Each suction pad of a sheet lifter hangs on a steel stem, 11.9 mm in diameter, that slides up and down in this bush. The bush is set by hand along a 26.5 mm slot through a crossarm 50 mm high.

Heights from the arm's underside:

- A hand nut, M26 × 1.5 and 8 mm high, clamps from the arm's top.
- A die spring, 20 mm outside and 49 mm long, stands round the stem on a 2 mm washer. The washer lies on a step in the stem, at +18 with the cap up; above it the stem is 9.9 mm in diameter. The stem's 24 mm cap presses on it at +69 and must stop after dropping 11 mm.
- A 28 mm nut on the pad, top at −26, must stop after rising 20 mm.
- A landing spring, 29.6 mm inside and 34 mm outside, pushes up from the pad and needs centring.

Load: up to 1000 N downward, 2000 N in a proof test. No lubrication. 600 a year.

All the features are round and share one axis, so the bush is turned from bar in brass C360. It cuts quickly, and the steel stem can run in it without a separate bearing. It is nickel plated.

The stops fix the length: the top rim at +58 catches the cap after 11 mm, and the nose at −6 catches the pad's nut after 20 mm. The 28 mm nose also centres the landing spring. A 40 mm flange, 3 mm thick, bridges the slot and seats that spring.

The die spring stands in a cup of 20.5 mm bore, with its floor at +18. Below it the 12 mm bore guides the stem over 24 mm with the cap up. The stem's step drops with the cap, to +7 at the stop, and 13 mm of guide is left there.

The thread runs 13 mm down from the top, 5 mm below the arm's top face, so the nut can always clamp. Its relief leaves the thinnest wall, 1.55 mm. That is 107 mm², or 19 MPa even at 2000 N, before clamping.

CAD program (CadQuery, mm):

```python
"""Guide bush. Slides in the crossarm's slot; its nose centres the landing spring and ends the pad's float, and its cup holds the load spring."""

import cadquery as cq

ARM_Z = 83
ARM = (50, 6, 9)
BALL_NUT_D = 28
RELIEF_W, RELIEF_DEPTH = 3, 1.2  # thread reliefs
BUSH_D, BUSH_BORE, BUSH_FLANGE, BUSH_T, BUSH_NOSE, BUSH_L, BUSH_THREAD = 26, 12, 40, 3, 3, 58, 13
ARM_BOTTOM = ARM_Z - ARM[0] / 2
BUSH_TOP = ARM_BOTTOM + BUSH_L
LOAD_SPRING_L = 49
GIVE = 11
CUP_D = 20.5
STEM_WASHER_T = 2
STEM_TOP = BUSH_TOP + GIVE
CUP_FLOOR = STEM_TOP - LOAD_SPRING_L - STEM_WASHER_T

r, inner, nose = BUSH_D / 2, BUSH_BORE / 2, BALL_NUT_D / 2
neck, root = r - RELIEF_DEPTH, BUSH_L - BUSH_THREAD
bush = (
    cq.Workplane("XZ")
    .polyline([(inner, -BUSH_T - BUSH_NOSE), (nose - 0.5, -BUSH_T - BUSH_NOSE), (nose, 0.5 - BUSH_T - BUSH_NOSE), (nose, -BUSH_T), (BUSH_FLANGE / 2, -BUSH_T),
               (BUSH_FLANGE / 2, 0), (r, 0), (r, root - RELIEF_W), (neck, root - RELIEF_W), (neck, root), (r, root), (r, BUSH_L - 1), (r - 1, BUSH_L), (inner, BUSH_L)])
    .close()
    .revolve(360, (0, 0, 0), (0, 1, 0))
    .faces(">Z").workplane(origin=(0, 0, 0))
    .hole(CUP_D, BUSH_TOP - CUP_FLOOR)
)

result = bush
```
